Cover the upper edge of a sweeping robot's nose, between its lid and its recessed front. 1,000 a year.

Datum: the centre line, at floor level, in the front panel's face.
- The body's nose lies 20 mm ahead of the panel and is 590 mm wide, with 130 mm corners.
- The lid's lower edge runs 484 mm high at the nose and rises 0.158 mm per mm rearward.
- The front panel ends at 430 mm and the corner panels at about 445 mm; both top edges must be hidden.
- Side panels begin at a leaning seam, 227 mm back at 421 mm height. Two upright covers meet the brow from below there.
- Fixing points, reached only from behind: ±120 mm, 440 mm high, 22 mm back; and ±285.5 mm, 432 mm high, 228 mm back.
- A status light, 74 × 6 mm, must be seen from ahead. It is glued to the back of a dark window, 90 × 19 × 0.75 mm, which is glued over its opening from outside.
- No screws may show. Load: a hand's push.

A thin shell that wraps three sides of the nose, with bosses behind it, calls for a moulding. I use ABS, 3 mm thick.

The cavity leaves forward, and the flanks open by half a degree as draft. Along the flanks the lower edge falls by 1.2 degrees towards the rear, so the cavity frees it too, and the mould needs no slides.

The lower edge lies 425 mm high at the front panel and climbs to about 441 mm on the flanks, so it covers the panels' tops. A 21 mm chamfer leads from the skin into the recess. That chamfer faces forward and down, which makes it the right place for the status light: a slot of 78 × 11 mm goes through it, its long sides leaning with the pull.

Four bosses, 8 mm across with pilots for 4.2 mm tapping screws, reach back to the fixing points. All the screws are driven from inside.

The part in CadQuery (millimetres):

```python
"""Brow. It is drawn with the rest of the nose's frame, the pillars beside the recess and the sill below it, and then parted from them."""

import math
import cadquery as cq

WALL = 3
CREASE_R = 4
NOSE_Y, TAIL_Y = -20, 790
NOSE_HALF, TAIL_HALF = 295, 303  # the flanks open half a degree, as draft for the nose frame
NOSE_R = 130
SHOULDER = (472, 0.158)  # height at the nose, rise behind it
BAND = 12  # the chamfer above the shoulder
RECESS, RECESS_CHAMFER = 20, 21  # the front wall lies this far behind brow and sill
BROW_Z, BROW_KNEE = 425, (76, 443, 280)
SILL_FOOT_Z, SILL_RISE = 102.5, 0.32
PILLAR_Y, PILLAR_SEAM_Y, PILLAR_LEAN = 96, 130, 0.357  # at the height SKIRT_Z
PILLAR_TOP = (220, 421)  # a seam parts brow and pillars, since one shot can't fill the whole frame
SKIRT_Z = 150
FLOOR_Z, REAR_Y = 300, 400  # the body is drawn this far, well past the brow's seams
LIGHT_WIDTH = 11
BROW_SLOT_LENGTH = 78
BOSS_D, PILOT_D = 8, 3.35  # for 4.2 tapping screws
BULKHEAD_Y = 22
BROW_BOSS = (120, 440)
PILLAR_X, PILLAR_BOSS = 285.5, (228, 432)
PILLAR_SEAM = cq.Plane(origin=(0, *PILLAR_TOP), xDir=(1, 0, 0), normal=(0, -0.1, 1))


def twin(point):
    """The point on the other side."""
    return (-point[0], point[1])


def half_width(y):
    return NOSE_HALF + (TAIL_HALF - NOSE_HALF) * (y - NOSE_Y) / (TAIL_Y - NOSE_Y)


def bosses(x, z, seat, root):
    """A pair of drafted screw bosses that run forward from their seat into a cover's wall."""
    length = seat - root
    pair = []
    for side in (1, -1):
        place = cq.Vector(side * x, seat, z), cq.Vector(0, -1, 0)
        boss = cq.Solid.makeCone(BOSS_D / 2, (BOSS_D + 0.021 * length) / 2, length, *place)
        pilot = cq.Solid.makeCone(PILOT_D / 2, (PILOT_D - 0.019 * length) / 2, length, *place)
        pair.append(boss.cut(pilot))
    return pair


def plan(inset, rear):
    """One side of the body's plan: start, middle and end of the nose's arc, and the rear corner."""
    lean = math.atan2(TAIL_HALF - NOSE_HALF, TAIL_Y - NOSE_Y)
    y, radius = NOSE_Y + inset, NOSE_R - inset
    x = half_width(y) - inset
    reach = radius * math.tan(math.pi / 4 - lean / 2)
    half_way = math.pi / 4 + lean / 2
    start = (x - reach, y)
    middle = (x - reach + radius * math.cos(half_way), y + radius - radius * math.sin(half_way))
    end = (x + reach * math.sin(lean), y + reach * math.cos(lean))
    return start, middle, end, (half_width(rear) - inset, rear)


def column(inset):
    start, middle, end, back = plan(inset, REAR_Y)
    return (
        cq.Workplane("XY", origin=(0, 0, FLOOR_Z))
        .moveTo(*twin(start))
        .lineTo(*start)
        .threePointArc(middle, end)
        .lineTo(*back)
        .lineTo(*twin(back))
        .lineTo(*twin(end))
        .threePointArc(twin(middle), twin(start))
        .close()
        .extrude(720 - FLOOR_Z)
    )


def ridge_height(y):
    return SHOULDER[0] + SHOULDER[1] * (y - NOSE_Y)


def ring(inset, rise):
    """The plan's outline, draped over a line that rises behind the nose."""
    start, middle, end, back = plan(inset, REAR_Y + 50)
    drape = cq.Matrix([[1, 0, 0, 0], [0, 1, 0, 0], [0, SHOULDER[1], 1, ridge_height(0) + rise]])

    def line(*points):
        return cq.Edge.makeLine(*(cq.Vector(x, y, ridge_height(y) + rise) for x, y in points))

    def arc(*points):
        return cq.Edge.makeThreePointArc(*(cq.Vector(x, y, 0) for x, y in points)).transformGeometry(drape)

    return cq.Wire.assembleEdges([
        line(twin(start), start),
        arc(start, middle, end),
        line(end, back),
        line(back, twin(back)),
        line(twin(back), twin(end)),
        arc(twin(end), twin(middle), twin(start)),
    ])


def hull(wall=0):
    """The body's top: a chamfer above the shoulder."""
    low, high = -BAND, BAND + wall
    rings = [ring(low + 1.41 * wall, -300), ring(low + 1.41 * wall, low), ring(high + 1.41 * wall, high)]
    return cq.Workplane(obj=cq.Solid.makeLoft(rings, True))


def pillar(y, z):
    """A point of a line that leans like the nose frame's pillar, and passes y at the height SKIRT_Z."""
    return (y + PILLAR_LEAN * (z - SKIRT_Z), z)


def nose_window(grow=0):
    """The recess seen from the side, with every side moved out by grow, and drawn across the nose."""
    knee_y, knee_z, knee_r = BROW_KNEE
    corners = [cq.Vector(y, z, 0) for y, z in (
        (-70, BROW_Z - 70 * (knee_z - BROW_Z) / knee_y),
        (knee_y, knee_z),
        pillar(PILLAR_Y, knee_z - 2.5),
        pillar(PILLAR_Y, SKIRT_Z),
        (-70, SKIRT_Z),
    )]
    points = []
    for before, at, after in zip(corners[-1:] + corners, corners, corners[1:] + corners[:1]):
        a, b = (at - before).normalized(), (after - at).normalized()
        p = at + cq.Vector(0, 0, 1).cross(a + b) * (grow / (1 + a.dot(b)))
        points.append((p.x, p.y))
    return (
        cq.Workplane("YZ", origin=(-400, 0, 0))
        .polyline(points)
        .close()
        .extrude(800)
        .edges(cq.selectors.NearestToPointSelector((0, *points[1])))
        .fillet(knee_r + grow)
        .edges(cq.selectors.NearestToPointSelector((0, *points[2])))
        .fillet(20 + grow)
    )


def nose_body(wall=0):
    """The hull, with the chamfered recess that runs round the nose."""
    block = column(wall)
    skin = block.shells().val()

    def on_skin(edge):
        points = [edge.positionAt(t) for t in (0.2, 0.8)]
        return all(skin.distance(cq.Vertex.makeVertex(*p.toTuple())) < 0.02 for p in points)

    def on_shoulder(edge):
        points = [edge.positionAt(t) for t in (0, 0.5, 1)]
        return all(abs(p.z - ridge_height(p.y)) < BAND / 2 for p in points)

    # the recess meets the upright walls in the only edges there that are neither upright nor at an end
    rim = "not (|Z or <Z or >Z)"
    body = block.cut(nose_window(wall))
    body = body.edges(rim).filter(on_skin).chamfer(RECESS_CHAMFER - 0.586 * wall)
    if wall:
        body = body.edges(rim).filter(on_skin).fillet(CREASE_R)
    body = body.intersect(hull(wall))
    if wall:
        body = body.edges().filter(on_shoulder).fillet(CREASE_R)
    return body


def lens_slot(length):
    """A slot through the middle of the chamfer under the brow: its long sides lean as the mould opens."""
    up = cq.Vector(0, BROW_KNEE[0], BROW_KNEE[1] - BROW_Z).normalized()
    across = up + cq.Vector(0, 0, 1)
    seat = cq.Vector(0, NOSE_Y, BROW_Z + NOSE_Y * up.z / up.y) + across * (RECESS_CHAMFER / 2)
    rims = [
        cq.Workplane(cq.Plane(origin=seat + cq.Vector(0, y, 0), xDir=(1, 0, 0), normal=across * -1))
        .rect(length + 2 * grow, LIGHT_WIDTH + 2 * grow)
        .val()
        for y, grow in ((-1, 0.04), (7, 0.3))
    ]
    return cq.Workplane(obj=cq.Solid.makeLoft(rims, True))


# The nose frame seen from the side: it ends at the sill's foot and at the pillar's seam
nose_side = (
    cq.Workplane("YZ", origin=(-400, 0, 0))
    .polyline([
        (-60, SILL_FOOT_Z - 40 * SILL_RISE),
        (PILLAR_SEAM_Y, SILL_FOOT_Z + SILL_RISE * (PILLAR_SEAM_Y - NOSE_Y)),
        pillar(PILLAR_SEAM_Y, 620),
        (-60, 620),
    ])
    .close()
    .extrude(800)
)
above_seam = cq.Workplane(PILLAR_SEAM).workplane(offset=0.1).rect(800, 800).extrude(300)

screw_bosses = cq.Workplane("XY").newObject(
    bosses(*BROW_BOSS, BULKHEAD_Y, -22)
    + bosses(PILLAR_X, PILLAR_BOSS[1], PILLAR_BOSS[0], PILLAR_BOSS[0] - 50)
)

brow = (
    nose_body()
    .intersect(nose_side)
    .intersect(above_seam)
    .cut(nose_body(WALL).cut(screw_bosses))
    .cut(column(RECESS - 0.3).cut(screw_bosses))
    .cut(lens_slot(BROW_SLOT_LENGTH))
)

result = brow
```
